Please close the underside of the elbow on our child's prosthetic arm. The upper half is a moulded body that ends in a flat rim on the elbow axis. Seen from above, the rim is 22 mm from the centre at front and back, dips to 21.1 at 26 degrees to the side, and swells to 22.7 at 68 degrees.

Two round bosses of 19.4 mm diameter lie along the axis, one on each side, and you must fit round them. Inside, a stop lever sweeps at 18 mm radius, 8 mm wide. Outside, the forearm sweeps past at about 22.7 mm from the axis.

The body offers two seats, 4.7 across and 1 deep, at 14 forward, 9.3 right and 14 back, 9.3 left. Through each comes a 2.2 mm tapping screw that reaches 6.3 below the rim.

You carry knocks only, but see sweat. Electrode leads may one day have to leave at the front, to the left of the lever. Make 800 a year.

The forearm rolls round this piece, so its outside is the rim's own outline turned about the elbow axis. Every section then keeps the same distance as the arm bends. I set it 0.1 mm inside the body's edge, so that a small mismatch at the seam doesn't stand out toward the forearm.

The wall is about 2.1 mm. That leaves more than 1 mm to the stop lever and is plenty for knocks.

Two 4.6 mm posts rise 1 mm into the body's seats and locate the cap. They are tied to the wall and carry tapered pilot holes of about 1.8 mm for the screws. Saddles with 0.15 mm of gap fit round the bosses.

For the leads, a patch 4.4 mm wide is thinned from inside to about 0.9 mm, to be opened only when needed.

The shape is an open bowl, so a plain two-plate mould makes it, in PA6-GF30.

The model, in FreeCAD:

```python
"""Elbow cap."""

import math
import FreeCAD as App
import Part
from FreeCAD import Vector

LEAD_IN = 0.3
EAR_NEAR = 24.4
DECK_Z = 10
CAP_T = 2.2
BALL_ANGLES = (0, 12, 26, 42, 56, 68, 79, 90)  # from the front to the side
BALL_ROWS = {  # height: radius at each of these angles
    0: (22, 21.7, 21.1, 21.4, 22.4, 22.7, 22.1, 21.8),
    3.3: (21.8, 21.4, 20.7, 21.1, 21.8, 21.9, 21.5, 21.2),
    6.6: (21.5, 21.3, 20.9, 21, 21.2, 21.1, 21, 20.9),
    DECK_Z: (21.5,) * 8}
BOSS_R = 9.7
ROOM_R = 18.2
SEAM_GAP, SEAM_STEP = 0.15, 0.1
POSTS = ((-14, 9.3), (14, -9.3))
POST_D = 4.6
POST_PILOT = 1
CAP_SCREW_HOLE_D, CAP_SCREW_PILOT_D, CAP_SCREW_PILOT_DEPTH = 2.4, 1.8, 9
LEAD_OUT_Y, LEAD_OUT_W, LEAD_OUT_H, LEAD_OUT_SKIN = -9.5, 4.4, 8, 1  # knock-out for the electrode leads


def ball_outline(z, inset=0):
    """The elbow body's section at a height, from one side round to it again."""
    quarter = list(zip(BALL_ANGLES, BALL_ROWS[z]))
    half = [(-a, r) for a, r in quarter[:0:-1]] + quarter[:-1]
    angles = [a + turn for turn in (0, 180) for a, _ in half]
    radii = [r - inset for _, r in half] * 2
    points = [Vector(r * math.cos(math.radians(a)), r * math.sin(math.radians(a)), z) for a, r in zip(angles, radii)]
    curve = Part.BSplineCurve()
    curve.interpolate(Points=points, PeriodicFlag=True, Parameters=[float(a) for a in angles] + [270.0])
    return curve


def half_lens(inset):
    """The lower half of the ball: the equator's rear half, turned about the elbow axis."""
    curve = ball_outline(0, inset)
    # flat next to the axis, where the saddles go through
    start, end = curve.value(-80), curve.value(80)
    closing = Part.makePolygon([end, Vector(0, end.y, 0), Vector(0, start.y, 0), start])
    profile = Part.Face(Part.Wire([curve.toShape(-80, 80)] + closing.Edges))
    return profile.revolve(Vector(0, 0, 0), Vector(0, 1, 0), 180)


def slot(x, y, z, length, r):
    """A slot's outline along x, with its length from centre to centre."""
    x1, x2 = x - length / 2, x + length / 2
    return Part.Wire([
        Part.LineSegment(Vector(x1, y - r, z), Vector(x2, y - r, z)).toShape(),
        Part.Arc(Vector(x2, y - r, z), Vector(x2 + r, y, z), Vector(x2, y + r, z)).toShape(),
        Part.LineSegment(Vector(x2, y + r, z), Vector(x1, y + r, z)).toShape(),
        Part.Arc(Vector(x1, y + r, z), Vector(x1 - r, y, z), Vector(x1, y - r, z)).toShape()])


def rectangle(x, y, z, length, width):
    """A rectangle's outline about its centre."""
    dx, dy = length / 2, width / 2
    return Part.makePolygon([
        Vector(x - dx, y - dy, z), Vector(x + dx, y - dy, z),
        Vector(x + dx, y + dy, z), Vector(x - dx, y + dy, z), Vector(x - dx, y - dy, z)])


cap = half_lens(SEAM_STEP).cut(half_lens(CAP_T))

# two posts, tied to the wall, which stand in the body's seats and take the screws
post_lens = half_lens(CAP_T / 2)
spread = 16 * math.tan(math.radians(1))
for x, y in POSTS:
    slot_x = x + math.copysign(3, x)
    post = Part.makeLoft([slot(slot_x, y, 0, 6, POST_D / 2),
                          slot(slot_x, y, -16, 6, POST_D / 2 + spread)], True, True)
    cap = cap.fuse(post.common(post_lens))
for x, y in POSTS:
    pilot = Part.makeCylinder(POST_D / 2, POST_PILOT, Vector(x, y, 0))
    top = [e for e in pilot.Edges if e.BoundBox.ZMin > POST_PILOT - 0.01]
    cap = cap.fuse(pilot.makeChamfer(LEAD_IN, top))
cap = cap.removeSplitter()
for x, y in POSTS:
    for mouth, end, depth in ((CAP_SCREW_PILOT_D + 0.1, CAP_SCREW_PILOT_D - 0.1, CAP_SCREW_PILOT_DEPTH), (CAP_SCREW_HOLE_D, CAP_SCREW_PILOT_D, 0.5)):
        cap = cap.cut(Part.makeCone(end / 2, mouth / 2, depth, Vector(x, y, POST_PILOT - depth)))

# knock-out, through which the leads go on into the forearm
draft = LEAD_OUT_H * math.tan(math.radians(2))
lead_out = Part.makeLoft([
    rectangle(-ROOM_R, LEAD_OUT_Y, 0, 10, LEAD_OUT_W),
    rectangle(-ROOM_R, LEAD_OUT_Y, -LEAD_OUT_H, 10 - 2 * draft, LEAD_OUT_W - 2 * draft)], True, True)
cap = cap.cut(lead_out.common(half_lens(LEAD_OUT_SKIN)))

# saddles on the bosses
cap = cap.cut(Part.makeCylinder(BOSS_R + SEAM_GAP, 2 * EAR_NEAR, Vector(0, -EAR_NEAR, 0), Vector(0, 1, 0)))

result = cap.removeSplitter()
Part.show(result)
```
